A snow blower's chute must turn 100° each way on a flat steel deck, above a 140 mm hole through which the snow rises. Heights here are from the deck's top. The chute's foot, whose inside lies 91.2 mm from the centre at left, right and rear, with rear corners of 80 mm radius, begins at 12 mm and takes M6 bolts at 20 mm, left, right and rear. An 18-tooth pinion of module 2.5 stands 127.7 mm from the centre, spans heights of 4.2 to 12.2 mm, and is rated at 5 N m; stalled, its motor gives more. Four keepers guide an edge at a radius of 117.3 mm and hold down whatever lies under 3.4 mm. The deck is 3 mm thick and has a curved slot, 6.6 mm wide, at a radius of 95 mm, for the end stops; it reaches 100° each way from the front. Ice and salt get everywhere; 10,000 a year.

Turntable, gear and end stop can be one moulding. Glass-filled PA6 doesn't rust and slides on the painted deck, but soaked it swells by about 0.5%. That is 0.6 mm at the flange's edge and 0.5 mm at the peg, where the keepers and the slot leave only 0.3 mm, so the ring would jam. It is therefore moulded in PBT with 30% glass, which doesn't rust either and slides as well, but swells by less than 0.1%: about 0.1 mm at the flange's edge and at the peg, so the ring stays free.

The pinion's distance calls for 84 teeth, which raise its torque to 5 × 84/18 = 23 N m. They end 11 mm up, below the chute's foot. The 3 mm flange reaches a radius of 117 mm, just inside the keepers, and passes beneath the pinion. Its bore is 142 mm, so it makes no ledge in the snow's way.

A collar rises 28 mm inside the chute's foot and takes the three bolts. It stands apart from the toothed rim, with a gap between them, so that the walls stay near 3 mm and cool evenly.

Underneath, a 6 mm peg runs in the deck's slot and stops the chute at both ends. There it takes 23.3/0.095 ≈ 245 N at the motor's rated torque, or 9 MPa in shear. A stalled motor may give four times as much: 980 N, or 35 MPa in shear and, with the load 1.5 mm out, 69 MPa in bending. Glass-filled PBT, with a tensile strength of about 130 MPa, bears that.

The part in FreeCAD (millimetres):

```python
"""Chute ring, moulded in PBT with 30% glass, which hardly swells in the wet."""

import FreeCAD as App
import Part
from FreeCAD import Vector
from math import acos, cos, degrees, pi, radians, sin, tan

PLATE = 3
CLEAR_6 = 6.6
DECK_Z = 555
OUTLET_R = 70
CHUTE_MODULE = 2.5
RING_TEETH = 84
RING_FLANGE = 117
COLLAR_R = 91
PEG_R = 95
DECK_TOP = DECK_Z + PLATE
CHUTE_BOLT_Z = 578
SIDES = (-1, 1)


def around(r, angle, z=0):
    return Vector(r * cos(radians(angle)), r * sin(radians(angle)), z)


def turned(*points):
    outline = Part.makePolygon([Vector(x, 0, z) for x, z in points + points[:1]])
    return Part.Face(outline).revolve(Vector(0, 0, 0), Vector(0, 0, 1), 360)


def teeth(module, count, backlash=0.2, addendum=1, dedendum=1.25):
    """An involute gear's outline, with a tooth on the x axis."""
    pitch = module * count / 2
    pressure = radians(20)
    base, root, tip = pitch * cos(pressure), pitch - dedendum * module, pitch + addendum * module

    def half(r):
        a = acos(min(base / r, 1))
        angle = pi / 2 / count - backlash / 2 / pitch + tan(pressure) - pressure - tan(a) + a
        return degrees(angle) * max(base / r, 1)

    radii = (root, (max(root, base) + tip) / 2, tip)
    edges = []
    for k in range(count):
        turn = 360 * k / count
        rise, fall = [[around(r, turn + s * half(r)) for r in radii] for s in SIDES]
        edges += [
            Part.Arc(*rise).toShape(),
            Part.LineSegment(rise[2], fall[2]).toShape(),
            Part.Arc(fall[2], fall[1], fall[0]).toShape(),
            Part.LineSegment(fall[0], around(root, turn + 360 / count - half(root))).toShape(),
        ]
    return Part.Wire(edges)


RING_WALL, RING_H = 3, 15

root, top = CHUTE_MODULE * (RING_TEETH / 2 - 1.25), CHUTE_BOLT_Z - DECK_TOP + 8

gear = Part.Face(teeth(CHUTE_MODULE, RING_TEETH, backlash=0.4)).extrude(Vector(0, 0, RING_WALL + 7))
gear.translate(Vector(0, 0, 1))
bore = Part.makeCone(root - 2.6, root - 2.4, RING_H)
flange = turned(
    (OUTLET_R + 1, 0),
    (RING_FLANGE, 0),
    (RING_FLANGE, RING_WALL),
    (COLLAR_R + 0.3, RING_WALL),
    (COLLAR_R - 0.1, top),
    (COLLAR_R - RING_WALL + 0.1, top),
    (COLLAR_R - RING_WALL - 0.3, RING_WALL),
    (OUTLET_R + 1, RING_WALL),
)
peg = Part.makeCylinder(6 / 2, PLATE, Vector(0, -PEG_R, -PLATE))

ring = gear.cut(bore).fuse(flange).fuse(peg)

for a in (0, 90, 180):
    start = around(COLLAR_R - RING_WALL - 0.25 + 5, a, CHUTE_BOLT_Z - DECK_TOP)
    ring = ring.cut(Part.makeCylinder(CLEAR_6 / 2, 10, start, around(-1, a)))

result = ring.removeSplitter()
Part.show(result)
```
